- Stops a toy robot's drive turret from dropping out when a child lifts the toy.
- Datum: the turret's vertical axis, z = 0 on the top end of the fixed sleeve it turns in.
- Turret journal: about 6.9 mm across, with a groove 5.8 mm across from z = 0.3 to 1.7.
- Sleeve: at its top about 7.7 mm inside and 10.2 mm outside.
- Gears turn above it from z = 3.2; keep below z = 3.
- Access from above, before the gears go in, then sideways to the journal: the gearbox's wall, about 17 mm from the axis, rises to z = 1.2. No tools beyond a push.
- Load: the turret with axle and wheels, 19 g, and the drive shaft with its two gears, which rests on the turret, 4 g; together 23 g, or 0.2 N; more in a drop. On the floor it carries nothing and turns with the turret.
- Quantity: 200,000 a year.

A closed ring cannot pass the journal, so the collar is an open one that snaps into the groove from the side. Acetal is springy, which the snap needs. It is moulded flat, in a plain two-part mould.

- It is 1.2 mm thick, 0.2 mm less than the groove, so it turns with the journal without jamming.
- The inside is 5.8 mm, like the groove. The outside is 10 mm, so it overlaps the sleeve's end by more than 1 mm.
- The mouth starts about 6 mm wide and narrows to 5.2 mm. Pushed over the groove, the arms spread by 0.6 mm in all and then close behind its middle.
- The arms end 2.7 mm beyond the axis.
- The gate is at the back, opposite the mouth. The melt parts there and does not meet again, so no weld line lies where the ring bends.

The model, in FreeCAD:

```python
"""Collar. An open ring that snaps into the journal's groove from the side.

Here z = 0 is its underside, which lies 0.3 above the sleeve's end when it rests in the groove. The mouth faces +x.
"""

import FreeCAD as App
import Part
from FreeCAD import Vector

GROOVE_D = 5.8
RING_D = 10
RING_T = 1.2

neck = GROOVE_D / 2 - 0.3
collar = Part.makeCylinder(RING_D / 2, RING_T)
collar = collar.cut(Part.makeCylinder(GROOVE_D / 2, RING_T))

points = [(0, -neck), (1.5, -neck), (RING_D, -neck - 2.8), (RING_D, neck + 2.8), (1.5, neck), (0, neck), (0, -neck)]
mouth = Part.Face(Part.makePolygon([Vector(x, y, 0) for x, y in points]))
collar = collar.cut(mouth.extrude(Vector(0, 0, RING_T)))
collar = collar.cut(Part.makeBox(RING_D, RING_D, RING_T, Vector(2.7, -RING_D / 2, 0)))

result = collar.removeSplitter()
Part.show(result)
```
